Four folding arms of a small quadcopter have their roots clamped between two plates. This is the lower one. It closes the joint from below and shares the bending from rotor thrust: each rear root presses down on it with about 180 N.

With x toward the tail and y from the centre line, in mm, it meets:
- 4 mm pivot screws at x −22.5 and 68, y ±22
- M3 lock screws at (−18.5, ±7.5) and (57.7, ±11.1)
- M3 screws of two spacer blocks at (−32.5, ±8) and (73, ±7.5)
- 3 mm dowels at (−32.5, 0) and (73, 0)

The roots are 16 mm wide and reach 21 mm inboard of their pivots, toward the lock screws. Screws in the plate above, at x −5.25 and 25.25, y ±15.25, must stay within reach of a 2 mm key. Low mass matters. Yearly need: 500.

Pressure from the arm roots and accurate pivots decide this part. I choose 6061-T6, 3 mm thick, milled and anodised. Metal keeps the 4 mm pivot holes true when reamed, and a 0.3 mm lead-in on the underside guides the screws.

The outline follows the joints: it spreads to about 60 mm across the front pivots and 56 mm across the rear ones, and narrows to 40 mm between them. A 62 × 22 mm window with pointed ends removes the middle. It stays clear of the inner ends of the open roots, so they keep their full bearing. A second window, 12 × 29 mm, lightens the front end.

Lock and block screws pass through 3.4 mm holes. The dowel holes are 3.03 mm, free enough for the plate to drop on. Four 4 mm holes let the 2 mm key through to the screws above, so the plate needn't come off to reach them.

CAD program (build123d, mm):

```python
"""Belly plate."""

from math import cos, radians, sin
from build123d import *

SIDES = (1, -1)
BELLY_T = 3
M3_CLEAR = 3.4
LEAD_IN = 0.3
KEY_HOLE = 4  # lets a 2 mm key through the belly plate to the stack screws
PIVOT_Y = 22
PIVOT_D = 4
FRONT_PIVOT_X, FRONT_ANGLE, FRONT_LENGTH = -22.5, 105.5, 133
REAR_PIVOT_X, REAR_ANGLE, REAR_LENGTH = 68, 46.5, 163.5
FRONT_FOLD, REAR_FOLD = 180 - FRONT_ANGLE, REAR_ANGLE
LOCK_REACH = 15
FRONT_BLOCK_SCREW = (10, 8)
REAR_BLOCK_SCREW = (5, 7.5)
DOWEL_D = 3
DOWEL_FIT = 0.03
WAIST_HALF = 20
WINGS = [(-29, 28), (-18, 30.5), (-8, WAIST_HALF), (56, WAIST_HALF), (64, 28), (71, 28), (78, 22)]
BELLY = [(-55, 10), (-53, 17), *WINGS, (81.5, 14)]
PLATE_R, WINDOW_R = 2, 1.5
BELLY_WINDOW, BELLY_NOSE_WINDOW = (19, 62, 22), (-46, 0, 12, 29)
STACK_X, STACK_PITCH = 10, 30.5  # standard 30.5 mm stack
ARMS = [("front right", 1, FRONT_PIVOT_X, FRONT_ANGLE, FRONT_LENGTH, FRONT_FOLD, -1, 162),
        ("front left", -1, FRONT_PIVOT_X, FRONT_ANGLE, FRONT_LENGTH, FRONT_FOLD, 1, 196),
        ("rear right", 1, REAR_PIVOT_X, REAR_ANGLE, REAR_LENGTH, -REAR_FOLD, 1, 156),
        ("rear left", -1, REAR_PIVOT_X, REAR_ANGLE, REAR_LENGTH, -REAR_FOLD, -1, 194)]


def square(pitch, x=0):
    return [(x + i * pitch / 2, j * pitch / 2) for i in (-1, 1) for j in SIDES]


PIVOTS = [(x, s * PIVOT_Y) for _, s, x, *_ in ARMS]
LOCKS = [(x - LOCK_REACH * cos(radians(a)), s * (PIVOT_Y - LOCK_REACH * sin(radians(a)))) for _, s, x, a, *_ in ARMS]
BLOCK_SCREWS = [(x, s * y) for x, y in ((FRONT_PIVOT_X - FRONT_BLOCK_SCREW[0], FRONT_BLOCK_SCREW[1]),
                                        (REAR_PIVOT_X + REAR_BLOCK_SCREW[0], REAR_BLOCK_SCREW[1])) for s in SIDES]
DOWELS = [(x, 0) for x, _ in BLOCK_SCREWS[::2]]
STACK = square(STACK_PITCH, STACK_X)


def rounded(points, radius):
    with BuildSketch(mode=Mode.PRIVATE) as shape:
        Polygon(*points, align=None)
        fillet(shape.vertices(), radius)
    return shape.sketch


def symmetric(half, radius):
    return rounded([(x, -y) for x, y in half] + [(x, y) for x, y in half[::-1] if y], radius)


def lozenge(x, length, width, radius=WINDOW_R):
    """A long hexagon with pointed ends."""
    end, side = length / 2, length / 2 - 0.4 * width
    return symmetric([(x - end, 0), (x - side, width / 2), (x + side, width / 2), (x + end, 0)], radius)


def recess(x, y, length, width):
    with BuildSketch(mode=Mode.PRIVATE) as shape:
        with Locations((x, y)):
            RectangleRounded(length, width, PLATE_R)
    return shape.sketch


def from_below(places):
    return [Location((x, y, 0), (180, 0, 0)) for x, y in places]


with BuildPart() as plate:
    extrude(symmetric(BELLY, PLATE_R), BELLY_T)
    for window in (lozenge(*BELLY_WINDOW, PLATE_R), recess(*BELLY_NOSE_WINDOW)):
        extrude(window, BELLY_T, mode=Mode.SUBTRACT)
    with Locations(*from_below(PIVOTS)):
        CounterSinkHole(PIVOT_D / 2, PIVOT_D / 2 + LEAD_IN, counter_sink_angle=90)
    with Locations(*LOCKS, *BLOCK_SCREWS):
        Hole(M3_CLEAR / 2)
    with Locations(*DOWELS):
        Hole((DOWEL_D + DOWEL_FIT) / 2)
    with Locations(*STACK):
        Hole(KEY_HOLE / 2)

result = plate.part
```
